- Buffer on the rear face of a 13 kg duct-cleaning crawler. It guards one rear corner when the machine reverses, or is dragged out backwards by its tether.
- Datum: a point on the flat, vertical rear face. One M4 thread lies 11 mm above it and one 11 mm below, each 5.5 mm deep.
- The upper thread is in a lid and the lower one in the box under it; their seam runs through the datum.
- The flat face ends 25 mm above the datum and 3 mm outboard of it; the side wall stands 8 mm outboard. A rope stud stands 40 mm away, below and to one side.
- Load: up to 100 N, straight or slanting, at 80 mm/s.
- It must slide over sheet edges without catching or scratching them.
- Wet, dusty and cold surroundings.
- 20 a year.

The buffer has to slide, so it is acetal: slippery, unharmed by water and softer than duct sheet. Twenty a year are turned from bar.

It is a round of 44 mm, 20 mm long. That leaves 3 mm to the top of the flat face and about 18 mm to the rope stud's axis. Outboard it stands 14 mm past the side wall, and so covers the corner. The outer rim has a 14 mm radius, so a sheet edge that meets it at a slant is led off, and a flat of 16 mm remains for square knocks.

Two M4 screws pass through at 11 mm on each side of the centre. Their 8 mm counterbores go 14 mm deep and leave a 6 mm web, so an M4 x 10 screw reaches 4 mm into the 5.5 mm thread. The heads end about 8 mm or more below the surface, where the duct can't touch them.

CAD program (FreeCAD, mm):

```python
"""Bumper. The origin is the datum on the machine's rear face; z points out of that face, to the rear, and y is vertical."""

import math
import FreeCAD as App
import Part
from FreeCAD import Vector

SIDES = (1, -1)
CLEAR = {2: 2.4, 2.5: 2.9, 3: 3.4, 4: 4.5, 5: 5.5}  # ISO 273, medium
BUMPER_D = 44
BUMPER_L = 20
BUMPER_R = 14
BUMPER_WEB = 6
BUMPER_SCREW = 11


def contour():
    """A half section through the z axis, with its rear corner rounded."""
    r = BUMPER_D / 2
    u, v = r - BUMPER_R, BUMPER_L - BUMPER_R
    k = BUMPER_R * math.sqrt(0.5)
    start, end = Vector(r, 0, v), Vector(u, 0, BUMPER_L)
    lines = Part.makePolygon([end, Vector(0, 0, BUMPER_L), Vector(0, 0, 0), Vector(r, 0, 0), start])
    arc = Part.Arc(start, Vector(u + k, 0, v + k), end).toShape()
    return Part.Face(Part.Wire(lines.Edges + [arc]))


bumper = contour().revolve(Vector(0, 0, 0), Vector(0, 0, 1), 360)

# screws
for side in SIDES:
    y = side * BUMPER_SCREW
    bumper = bumper.cut(Part.makeCylinder(8 / 2, BUMPER_L - BUMPER_WEB, Vector(0, y, BUMPER_WEB)))
    bumper = bumper.cut(Part.makeCylinder(CLEAR[4] / 2, BUMPER_L, Vector(0, y, 0)))

result = bumper
Part.show(result)
```
